- Lies between a soft lithium pack and the metal floor of its holder, on a rover that gets knocked about. One per rover, 250 a year.
- Datum: the point on the floor below the pack's middle.
- Floor: flat for 16.5 mm to each side, then curving up into the walls. Strap openings begin 36 mm in front and 36 mm behind.
- Pack: 34 × 72 mm, 85 g, edges rounded to 2 mm, so its underside is flat over 30 × 68 mm. A strap pulls it down.
- The pack slides out forwards over two screw heads that stand 1.65 mm above the floor; it must not scrape them.
- The pack's underside may be at most 6 mm above the floor.
- Knocks reach 8 g.

A soft pack should rest on something that spreads its load and hides any burr in the floor, so this is a plain piece of foam sheet. The laser cuts it to outline, with no die to pay for at this number.

It is 30 mm wide, the same as the flat of the pack's underside, and stays 1.5 mm clear of each bend in the floor. At 66 mm long it stops 3 mm short of both strap openings, so the strap cannot catch its ends. Corners of 2 mm radius are slower to peel than sharp ones.

Thickness comes from the screw heads. The sheet is 3 mm, and I allow 0.5 mm of squeeze under the strap. That leaves the pack 2.5 mm up, 0.85 mm above the heads. An 8 g knock downwards adds 6.7 N over about 1,980 mm², or 3.4 kPa, which is little for a foam sheet.

CAD program (FreeCAD, mm):

```python
"""Battery pad."""

import FreeCAD as App
import Part
from FreeCAD import Vector

PAD_W = 30
PAD_L = 66
PAD_T = 3
PAD_CORNER_R = 2
width = PAD_W
length = PAD_L
thickness = PAD_T

pad = Part.makeBox(width, length, thickness, Vector(-width / 2, -length / 2, 0))
corner_edges = [
    e for e in pad.Edges
    if e.BoundBox.ZLength > thickness / 2
]
pad = pad.makeFillet(PAD_CORNER_R, corner_edges)

result = pad
Part.show(result)
```
